A servo motor's rotor core consists of two equal packs of thin sheets that carry the magnets' flux, and this sheet closes each pack where the two meet face to face. The other 83 sheets share its outline. Sizes are from the shaft axis, angles from the shaft's keyway. The shaft is 18.04 mm across, with a keyway 3 wide whose floor lies at 7.6. Eight magnets, each 42° wide, sit at radius 21 every 45°, the first at 3.75°. The next sheet has four studs, 2.02 across and 0.2 high, at radius 18, every 90° from 26.25°; they must lock in, and nothing may stand out on the far side. The second pack is the first one turned over. Inertia should be low, and balancing putty must be able to enter the core from its ends. Peak torque is 9.3 Nm over 168 sheets. Quantity: 20,000 a year.

The sheet is blanked from 0.35 mm M270-35A in the same die as the rest of the pack, so its outline matches without a second tool. Only the stud places differ: here they are punched right through as 2 mm holes. The studs grip by 0.02 mm and end inside the thickness, so the face stays flat and the next pack does not lock on.

The 18 mm bore presses onto the shaft, and a tongue 2.9 mm wide runs in the keyway and sets the angle. Since the magnets start 3.75° off the tongue, turning a pack over moves them by 7.5°.

Small keys on the rim, 1 wide and 0.7 high, space the magnets. Eight 6.5 mm holes on a 28 mm circle save inertia and take putty. They lie under the middles of the magnets, where the least flux runs round the core.

The part in CadQuery (millimetres):

```python
"""Pack end. The first sheet of a pack: its dimples are punched right through, which parts it from the pack before."""

import math
import cadquery as cq

SHEET = 0.35
POLES = 8
SKEW = 7.5
CORE = 42
CORE_BORE = 18
CORE_HOLE, CORE_HOLE_CIRCLE, KEY_WIDE, KEY_HIGH = 6.5, 28, 1, 0.7
KEYWAY, KEYWAY_FLOOR, TONGUE_PLAY = 3, 7.6, 0.1  # a tongue in each sheet's bore runs in the shaft's keyway
DIMPLE = 2
DIMPLE_R = 18
DIMPLES = 4


def polar(r, angle):
    return r * math.cos(math.radians(angle)), r * math.sin(math.radians(angle))


POLE_ANGLES = [SKEW / 2 + 360 / POLES * k for k in range(POLES)]  # from the tongue; the second pack is turned over, which gives the skew
DIMPLE_SPOTS = [polar(DIMPLE_R, angle + 180 / POLES) for angle in POLE_ANGLES[:: POLES // DIMPLES]]


def rotor_sheet():
    """Small keys on its rim space the magnets, the holes save mass, and a tongue in the bore clocks it."""
    keys = (
        cq.Workplane("XY")
        .polarArray(CORE / 2, POLE_ANGLES[0] + 180 / POLES, 360, POLES)
        .rect(2 * KEY_HIGH, KEY_WIDE)
        .extrude(SHEET)
        .edges("|Z")
        .fillet(0.25)
    )
    tongue = (
        cq.Workplane("XY")
        .center(KEYWAY_FLOOR + 2 * TONGUE_PLAY + 1, 0)
        .rect(2, KEYWAY - TONGUE_PLAY)
        .extrude(SHEET)
        .edges("|Z")
        .fillet(0.25)
    )
    return (
        cq.Workplane("XY")
        .circle(CORE / 2)
        .circle(CORE_BORE / 2)
        .polarArray(CORE_HOLE_CIRCLE / 2, POLE_ANGLES[0], 360, POLES)
        .circle(CORE_HOLE / 2)
        .extrude(SHEET)
        .union(keys)
        .union(tongue)
    )


result = (
    rotor_sheet()
    .faces(">Z")
    .workplane(origin=(0, 0, SHEET))
    .pushPoints(DIMPLE_SPOTS)
    .hole(DIMPLE)
)
```
